Sixty carriers a year need the plate that closes their welded frame and bears a deck, cargo and a robot arm's pedestal, which can tilt with 617 N m. From the carrier's middle, x along: below stand 4 mm long walls (y = ±98, 30 mm tabs at x = -470, -130, 470), 4 mm corner walls centred 59.5 mm out along the diagonals from (±413, ±205), tabs 60 mm either side, and 8 mm lugs with tabs at (-416.5, ±244). M6 screws come from above: pedestal (±145, ±114 and ±136), box (±400, ±130), deck (±240, ±130). Two 6 mm dowels at (-160, -125) and (160, 125) place the arm relative to the wheels. A rim is held by M4 at (±150 and ±380, ±336.5) and (±544.5, ±140); its skirt runs 138.5 mm out from the corner centres. Cables rise through a 50 mm hole in the deck at (-40, -20); the lip of its rubber grommet is 53 mm across and reaches 2 mm below the deck. Keep it light.

The arm's moment and its position both pass through this plate. I use 6 mm S235, laser-cut: it welds to the walls, and an M6 thread gets one full diameter. The pedestal's bolt groups are 250 mm apart, so 617 N m pulls with 2.5 kN, about 0.6 kN on each of four screws.

The outline is 1,101 × 685 mm, 1 mm inside the rim's skirt. Ten windows take out about 20 kg. They leave a band 58.5 mm wide along each long wall, where all sixteen M6 threads and both dowel holes lie, close to the metal that supports them. One window also lets the cables up. It ends at x = -12, 3 mm beyond the edge of the cable hole: if it ended flush with the hole, the grommet's lip would run 1.5 mm into the plate. This way the lip has 1.5 mm of room, and the bar beside the window is still 20 mm wide.

Sixteen slots take the tabs of walls and lugs with 0.25 mm play on each side. Welding pulls the plate, so the threads and the two reamed dowel holes are made afterwards, from one jig. Holes made in the flat blank would move with the welds, and the arm's position with them.

The part in CadQuery (millimetres):

```python
"""Top frame."""

import cadquery as cq

CORNER_X, CORNER_Y = 413, 205  # centres of the round corners; radii of the body are measured from them
TOP_R = 137.5
CHAMFER_U = 61.5  # the corner walls' distance from the corner centres, along the diagonal
CORNER_WALL_T = 4
TOP_T = 6
RIM_SCREW_R = 131.5
WALL_Y = 96
WALL_T = 4
TAB_L = 30
TAB_PLAY = 0.25
WALL_TABS = (-470, -130, 470)
CORNER_TABS = (105, 60)
ROCKER_Y = 244
ROCKER_T = 8
LOCK_EYE = (-155, 283)
LOCK_L = 250
LOCK_LUG = (35, 12)
TOP_WINDOWS = ([(-261.5, 0, 499, 178), (259, 0, 502, 178)] + [(x, y, 370, 155) for x in (-200, 200) for y in (-225, 225)]  # the first clears the lip of the cables' grommet
               + [(x, y, 86, 50) for x in (-472, 472) for y in (-140, 140)])
BOX_BOLTS = [(x, y) for x in (-400, 400) for y in (-130, 130)]
PEDESTAL_BOLTS = [(x, side * y) for x in (-145, 145) for y in (114, 136) for side in (-1, 1)]
PEDESTAL_DOWEL, PEDESTAL_DOWELS = (6, 24), [(side * 160, side * 125) for side in (-1, 1)]
DECK_SCREWS = [(x, y) for x in (-240, 240) for y in (-130, 130)]

CORNERS = [(x * CORNER_X, y * CORNER_Y, angle) for x, y, angle in ((1, 1, 45), (-1, 1, 135), (-1, -1, 225), (1, -1, 315))]
SLOT_L = TAB_L + 2 * TAB_PLAY


def edge_screws(radius):
    return ([(x, side * (CORNER_Y + radius)) for x in (-380, -150, 150, 380) for side in (-1, 1)]
            + [(side * (CORNER_X + radius), y) for y in (-140, 140) for side in (-1, 1)])


RIM_SCREWS = edge_screws(RIM_SCREW_R)
LOCK_ANCHOR = (LOCK_EYE[0] - LOCK_L, LOCK_EYE[1])
LUG_TAB_X = LOCK_ANCHOR[0] + (LOCK_LUG[1] - LOCK_LUG[0]) / 2


def rounded_plate(length, width, radius, x=0, y=0):
    """A plate of the frame's thickness with rounded corners, centred on (x, y)."""
    return (
        cq.Workplane("XY", origin=(x, y, 0))
        .box(length, width, TOP_T, centered=(True, True, False))
        .edges("|Z")
        .fillet(radius)
    )


def windows(body, sizes, radius=10):
    """Cut rounded windows, each (x, y, length, width)."""
    for x, y, length, width in sizes:
        body = body.cut(rounded_plate(length, width, radius, x, y))
    return body


def wall_slots(body, corner_tab):
    """Cut the slots for the tabs of long walls and corner walls."""
    body = (
        body.pushPoints([(x, side * (WALL_Y + WALL_T / 2)) for x in WALL_TABS for side in (-1, 1)])
        .rect(SLOT_L, WALL_T + 2 * TAB_PLAY)
        .cutBlind(TOP_T)
    )
    for x, y, angle in CORNERS:
        slots = (
            cq.Workplane("XY")
            .transformed(offset=(x, y, 0), rotate=(0, 0, angle))
            .pushPoints([(CHAMFER_U - CORNER_WALL_T / 2, side * corner_tab) for side in (-1, 1)])
            .rect(CORNER_WALL_T + 2 * TAB_PLAY, SLOT_L)
            .extrude(TOP_T)
        )
        body = body.cut(slots)
    return body


def make_top_frame():
    frame = rounded_plate(2 * (CORNER_X + TOP_R), 2 * (CORNER_Y + TOP_R), TOP_R)
    frame = windows(frame, TOP_WINDOWS)
    frame = wall_slots(frame, CORNER_TABS[1])
    return (
        frame.pushPoints([(LUG_TAB_X, side * ROCKER_Y) for side in (-1, 1)])
        .rect(SLOT_L, ROCKER_T + 2 * TAB_PLAY)
        .cutBlind(TOP_T)
        .pushPoints(PEDESTAL_DOWELS)
        .circle(PEDESTAL_DOWEL[0] / 2)
        .cutBlind(TOP_T)
        .pushPoints(BOX_BOLTS + PEDESTAL_BOLTS + DECK_SCREWS)
        .circle(6 / 2)
        .cutBlind(TOP_T)
        .pushPoints(RIM_SCREWS)
        .circle(4 / 2)
        .cutBlind(TOP_T)
    )


result = make_top_frame()
```
